Design the cover that keeps four free rollers in the toy-side row of a wheel.

Measure from the plane of the roller pins, z toward the toy's arm. The pins are 1.5 × 24 mm steel, tangent at 18.5 mm from the axis, at 45°, 135°, 225° and 315°. The rollers are 20 mm long, 13 mm across, and roll on a radius of 25 mm. The wheel's core lies against the cover at z = 0, where half grooves in it, 1.56 mm across, take the other half of each pin. Its round axle socket, 8.8 mm across, stands out to z = 1.5. At 0°, 90°, 180° and 270°, 20 mm from the axis, the core has 1.9 mm holes, 5.2 mm deep.

On the arm, a bearing collar 9.8 mm across reaches to z = 2.5, and the arm's face is at z = 7.7. Nothing may touch them as the wheel turns.

A child may pull on one roller with 30 N, and neither it nor its pin may come free. The yearly need is 800,000.

A roller that is pulled tries to spread the two halves of its pin's seat, and a freed steel pin is a hazard. So each of the four shoes gets its own screw, right between two pin ends. By estimate 30 N then opens a seat by only some hundredths of a millimetre; a pull test must confirm it.

The piece is moulded in ABS and parted at the pin plane, where half grooves of 1.56 mm take the pins. The web is 1.1 mm thick, as the screws do the holding. That leaves 1.4 mm to the bearing collar.

A 9 mm bore centres the cover on the core's socket with about 0.2 mm of play. The screw holes are 2.6 mm for 2.3 mm screws, so they don't fight the bore, and the cover fits in any of four positions. Each head sits on 1.4 mm in a round cup 3.6 mm high, just below its rim.

The model, in CadQuery:

```python
"""Inner hub. A screw in each shoe keeps the seats of its two pins shut. The bore centres it on the socket of the wheel's core."""

import math
import cadquery as cq

DRAFT = 0.8
WALL = 1.4
CLEAR = 2.6
HEAD_H = 1.9
WELL = 4.9
WHEEL_R = 25
ROLLER_R = 6.5
ROLLER_L = 20
ROLLER_PIN = (1.5, 24)
ROLLER_AT = WHEEL_R - ROLLER_R
SHOE_R, SHOE_H, SHOE_HOLE = 24.3, 4.3, 20
SHOE_RIM, SHOE_CUP = 20.6, 6.6
INNER_WEB = 1.1
WHEEL_SOCKET = 9
HUB_R = 11.4


def turned(profile):
    """A solid of revolution through the points (r, z)."""
    return cq.Workplane("XZ").polyline(profile).close().revolve(360, (0, 0, 0), (0, 1, 0))


def spaced(radius, z=0, start=0):
    """Four places around the axis, at height z."""
    return cq.Workplane("XY", origin=(0, 0, z)).polarArray(radius, start, 360, 4)


def roller_pocket():
    """Room for a roller between two spokes."""
    half, neck = ROLLER_L / 2 + 0.4, ROLLER_AT - 4.9
    z0, z1 = SHOE_H + 1, -1
    outline = (
        cq.Workplane("XY")
        .moveTo(neck, -half)
        .threePointArc((HUB_R + 0.2, 0), (neck, half))
        .lineTo(30, half)
        .lineTo(30, -half)
        .close()
        .val()
    )
    floor = outline.offset2D(-(z0 - z1) * math.tan(math.radians(1)), "intersection")[0]
    wires = [floor.translate(cq.Vector(0, 0, z1)), outline.translate(cq.Vector(0, 0, z0))]
    return cq.Workplane(obj=cq.Solid.makeLoft(wires, True))


def pin_seat():
    """Half groove for a roller pin, at the pin plane."""
    d, length = ROLLER_PIN
    return (
        cq.Workplane("XZ", origin=(ROLLER_AT, length / 2 + 0.15, 0))
        .circle(d / 2 + 0.03)
        .extrude(length + 0.3)
    )


# Four spokes from their pin plane up, each ending in a shoe that is rounded off along the tread.
tread = [(SHOE_R - 0.1, 0), (SHOE_R - 0.25, 1.8), (SHOE_R - 0.7, 3.4), (SHOE_R - 1.4, SHOE_H)]
inside = [(SHOE_RIM + 0.3, SHOE_H), (SHOE_RIM, INNER_WEB), (0, INNER_WEB), (0, 0)]
hub = turned([*tread, *inside]).rotate((0, 0, 0), (0, 0, 1), 45)

for tool in (roller_pocket(), pin_seat()):
    for k in range(4):
        hub = hub.cut(tool.rotate((0, 0, 0), (0, 0, 1), 45 + 90 * k))

# dimples between the studs
for a in (-5.5, 5.5):
    hub = hub.cut(spaced(SHOE_R + 0.3, 0, a).box(2, 1.5, 1.6))

# stud notches
for a in (-11, 11):
    hub = hub.cut(spaced(SHOE_R - 0.2, 3.5, a).box(3, 2, 3))

# screw cups
cup_top = WALL + HEAD_H + 0.3
hub = hub.union(
    spaced(SHOE_HOLE, INNER_WEB).circle(SHOE_CUP / 2).extrude(cup_top - INNER_WEB, taper=DRAFT)
)

# bore with a lead-in
r = WHEEL_SOCKET / 2
hub = hub.cut(turned([(0, 0), (r + 0.2, 0), (r, 0.3), (r, 2), (0, 2)]))

# screw wells and clearance holes
hub = hub.cut(spaced(SHOE_HOLE, WALL).circle((WELL - 0.2) / 2).extrude(5 - WALL, taper=-0.5))
hub = hub.cut(spaced(SHOE_HOLE).circle(CLEAR / 2).extrude(2))

result = hub
```
